Four M4 × 12 screws clamp a foot to the side of a robot's tubular mast. Fingers and spanners can't reach their ends, so something inside the tube must receive them.

- Tube inside: 54 × 31.75 mm, inner corner radius 0.8 mm; the part lies against a face 31.75 mm wide.
- Screw holes, from the middle of that face and the tube's lower end: 11 mm to each side, at heights of 15 and 38 mm.
- Foot and tube wall together are 6.35 mm thick.
- Electric leads pass through the middle of the tube; screw ends must not stand out toward them.
- It goes in through the open lower end, before the mast is mounted.
- Each screw must resist 60 N of sideways slip.
- Two in each mast, 20 a year.

Loose nuts would turn and fall inside the tube. One plate with all four threads can be held in place while the first screw catches, and then can't turn.

The screws reach 12 − 6.35 = 5.65 mm past the wall. A plate 6.35 mm thick uses all of that as thread and still covers the tips, so the leads can't chafe on them.

I saw it from 38.1 × 6.35 mm flat bar in 6061-T6. The bar's width becomes the plate's height, so only two cuts are needed. The cut length is 29.5 mm: the flat between the tube's inner corners is about 30.1 mm, and the plate must lie flat on it. Centred at 26.5 mm, it starts 7.5 mm above the tube's end, clear of the deck. The four M4 threads are drilled and tapped in a jig. At a friction of 0.2, each needs only 300 N of clamping to resist the slip.

The part in build123d (millimetres):

```python
"""Nut plate. It lies on the inside of the mast's wall at x = 0; z is measured from the tube's lower end."""

from build123d import *

SIDES = (1, -1)  # to either side of the face's middle, along y
FOOT_ROWS = (15, 38)
FOOT_WALL_HOLES = [(s * 11, z) for z in FOOT_ROWS for s in SIDES]
NUT_PLATE_T, NUT_PLATE_W, NUT_PLATE_H, NUT_PLATE_Z = 6.35, 29.5, 38.1, sum(FOOT_ROWS) / 2  # inside the mast

with BuildPart() as plate:
    with BuildSketch(Plane.YZ):
        with Locations((0, NUT_PLATE_Z)):
            Rectangle(NUT_PLATE_W, NUT_PLATE_H)
        with Locations(*FOOT_WALL_HOLES):
            Circle(2, mode=Mode.SUBTRACT)  # M4
    extrude(amount=-NUT_PLATE_T)

result = plate.part
```
